Between the two stages of a cart's reduction gear runs a shaft that carries a separate driven wheel and drives the differential's ring gear. From the case's middle plane, its two 6204 bearings (20 bore, 14 wide) start at -35 and +35 mm; the wheel has a 25 mm bore from 11 to 35 mm, with a keyway for an 8 x 7 x 20 key, and the ring gear has 66 teeth of module 2.5, from -22 to 0 mm, at a centre distance of 105 mm. It runs in oil at about 720 rpm and carries 150 N m at peak drive and 200 N m from the parking brake, in both directions; yearly need 60.

A centre distance of 105 mm at module 2.5 makes 84 teeth in all, so this shaft has 18. They are cut in one piece with it, because the 200 N m then needs no joint at the smaller gear. The shaft is turned from 16MnCr5, hobbed, case hardened and ground on its seats.

The driven wheel slides over the 20 mm journal and is pressed on a 25.04 mm seat, up against a 32 mm shoulder. In a bore of exactly 25.00 mm, the 0.04 mm of interference holds about 400 N m at a friction of 0.12, twice the worst torque. In an H7 bore the s6 seat may keep only 0.014 mm, which holds about 140 N m, so the key is needed. It is of quenched and tempered 42CrMo4, and can carry the 200 N m alone: 16 kN on a flank 12 mm long and 3 mm high in the wheel makes about 440 MPa, half its yield stress. At 200 N m the 25 mm seat sees about 65 MPa of shear, before the keyway's notch.

The journal beside the wheel starts at 34.5 mm, half a millimetre inside the bearing, so the bearing ring rests on the wheel's hub and not on the step.

CAD program (CadQuery, mm):

```python
"""Countershaft."""

from math import acos, cos, pi, radians, sin, tan
import cadquery as cq

STAGE_2 = (2.5, 18, 66)
BACKLASH = 0.15
FACE_1, FACE_2 = (11, 31), (-22, 0)
CASE_ROOM = 35


def teeth(module, count, z, height):
    """An involute gear, 20 degrees, with a tooth on +x."""
    pitch = module * count / 2
    base, tip, root = pitch * cos(radians(20)), pitch + module, pitch - 1.25 * module
    involute = lambda r: tan(acos(min(base / r, 1))) - acos(min(base / r, 1))
    half = lambda r: (pi * module - BACKLASH) / (4 * pitch) + involute(pitch) - involute(r)
    radii = [root + (tip - root) * k / 6 for k in range(7)]
    polar = lambda r, a: (r * cos(a), r * sin(a))
    gear = cq.Workplane("XY", origin=(0, 0, z)).moveTo(*polar(root, -half(root)))
    for k in range(count):
        a, b = 2 * pi * k / count, 2 * pi * (k + 1) / count
        gear = (
            gear.spline([polar(r, a - half(r)) for r in radii[1:]], includeCurrent=True)
            .threePointArc(polar(tip, a), polar(tip, a + half(tip)))
            .spline([polar(r, a + half(r)) for r in radii[-2::-1]], includeCurrent=True)
            .threePointArc(polar(root, (a + b) / 2), polar(root, b - half(root)))
        )
    return gear.close().extrude(height)


def keyway(radius, width, depth, z0, z1):
    """A closed keyway on the +x side."""
    return (
        cq.Workplane("YZ", origin=(radius - depth, 0, (z0 + z1) / 2))
        .slot2D(z1 - z0, width, 90)
        .extrude(depth + 1)
    )


JOURNAL, WHEEL_SEAT = 20.012 / 2, 25.04 / 2  # m5, s6
WHEEL_KEY = (FACE_1[0] + 1, FACE_1[0] + 21)


def journals(shoulder):
    """The 6204 journal and its shoulder at a shaft's -z end."""
    return [
        (0, -CASE_ROOM - 14),
        (9.5, -CASE_ROOM - 14),
        (JOURNAL, -CASE_ROOM - 13.5),
        (JOURNAL, -CASE_ROOM),
        (shoulder, -CASE_ROOM),
    ]


profile = [
    *journals(13),
    (13, FACE_2[0]),
    (16, FACE_2[0]),
    (16, FACE_1[0]),
    (WHEEL_SEAT, FACE_1[0]),
    (WHEEL_SEAT, CASE_ROOM - 1),
    (12, CASE_ROOM - 0.5),
    (JOURNAL, CASE_ROOM - 0.5),
    (JOURNAL, CASE_ROOM + 13.5),
    (9.5, CASE_ROOM + 14),
    (0, CASE_ROOM + 14),
]

result = (
    cq.Workplane("XZ")
    .polyline(profile)
    .close()
    .revolve(360, (0, 0, 0), (0, 1, 0))
    .union(teeth(*STAGE_2[:2], FACE_2[0], FACE_2[1] - FACE_2[0] + 2))
    .cut(keyway(12.5, 8, 4, *WHEEL_KEY))
)
```
